A low pallet truck's lift folds up inside two hollow legs, and each of its struts pushes on a 16 mm steel pin that this part must hold to the leg's floor, an 8 mm steel plate that may be slotted and drilled and can be reached from beneath. Measured from the pin's axis, the floor's top lies 18 mm below and 75 mm is free toward the rear; along the pin there is a gap of 12.5 mm between its shoulder and the strut, and the part arrives on its pin, lowered in from above with the finished lift. The strut's thrust points rearward and down, 8.1 kN at 19° below horizontal as the lift starts, steepening to 68° while it falls to 2.9 kN. The lift's stops bear on the same pins: they push each of a leg's four such parts rearward at the top of the stroke and forward at the bottom, with 6.5 kN, a quarter of the 26 kN to which the drive is limited; 2,400 are needed a year.

The thrust is mostly horizontal at first: 8.1 × cos 19° = 7.7 kN. A screw should not carry that in shear, so a tenon 22 long and 6 deep drops into a slot in the floor. With its 1 mm chamfer it bears on 5 × 11.5 mm, at 133 MPa, which S355 takes.

The thrust line meets the floor 18 / tan 19.3° = 51 mm behind the pin. The foot runs back to 64, so the lug is pressed down and does not tip. One M6 thread in the foot, 36 behind the pin, is enough to hold it. It works hardest on the stops, whose push does not press the lug down. The pin lies 20.5 above the middle of the tenon's bearing face, so 6.5 kN rearward tips the lug about its heel, 28 behind the screw, and pulls on the screw with 6.5 × 20.5 / 28 = 4.8 kN. Forward, about the toe 55 ahead of the screw, it is 2.4 kN. An M6 screw of class 8.8 stands 9 kN even with a countersunk head.

The outline is laser-cut from 12 mm plate and ground to 11.5, which leaves 1 mm of play in the gap. The 16 mm bore is reamed in a jig that locates on foot and tenon, since these set the pin's height. Round the top of the bore 6 mm of steel remains.

The part in CadQuery (millimetres):

```python
"""Pivot lug. Comes in on its pin with the lift. Its tenon takes the strut's thrust into the leg's floor, along a line that stays within its foot.

Drawn lying on its side: the origin is on the pin's axis, X runs toward the front, Y up and Z along the pin, so AFT points down here.
"""

import math
import cadquery as cq


def tan(degrees):
    return math.tan(math.radians(degrees))


PITCH = {3: 0.5, 4: 0.7, 5: 0.8, 6: 1.0, 8: 1.25, 12: 1.75}
LEAD_IN = 0.5
GROUND = 12
FLOOR_T = 8
FLOOR_TOP = GROUND + FLOOR_T
PIVOT_Z = 38
LINK_T = 12
GRIND = 0.25  # ground off each face of the plate
LINK_GROUND, LINK_FACE = LINK_T - 2 * GRIND, LINK_T - GRIND
LUG_HEEL = -64
LUG_SCREW_Y = -36
LUG_TENON = (-8, 14)
TENON_DEPTH = 6
PIN_D = 16
EYE = 14


def crown(degrees):
    """A point on the rounded top of the eye."""
    a = math.radians(degrees)
    return (EYE * math.cos(a), EYE * math.sin(a))


def tapped(size, depth, origin):
    """A blind tapped hole running up Y from its mouth, with the drill's core and point beyond it."""
    core, extra = size - PITCH[size], 2 * PITCH[size]
    return (
        cq.Workplane("XY", origin=origin)
        .polyline([
            (0, 0),
            (size / 2, 0),
            (size / 2, depth),
            (core / 2, depth),
            (core / 2, depth + extra),
            (0, depth + extra + core / 2 / tan(59)),
        ])
        .close()
        .revolve(360, (0, 0), (0, 1))
    )


foot, (rear, front) = FLOOR_TOP - PIVOT_Z, LUG_TENON

# Plate with its tenon
lug = (
    cq.Workplane("XY", origin=(0, 0, GRIND))
    .moveTo(*crown(10))
    .threePointArc(crown(60), crown(110))
    .lineTo(LUG_HEEL, foot + 12)
    .lineTo(LUG_HEEL, foot)
    .lineTo(rear, foot)
    .lineTo(rear, foot - TENON_DEPTH)
    .lineTo(front, foot - TENON_DEPTH)
    .lineTo(front, foot)
    .lineTo(19, foot)
    .close()
    .extrude(LINK_GROUND)
    .edges("|Z").edges("<Y").chamfer(1)
)

# Reamed pin hole with a lead-in
lug = (
    lug.faces(">Z").workplane(origin=(0, 0, LINK_FACE))
    .cskHole(PIN_D, PIN_D + 2 * LEAD_IN, 90)
)

# Screw hole in the foot
result = lug.cut(tapped(6, 14, (LUG_SCREW_Y, foot, LINK_T / 2)))
```
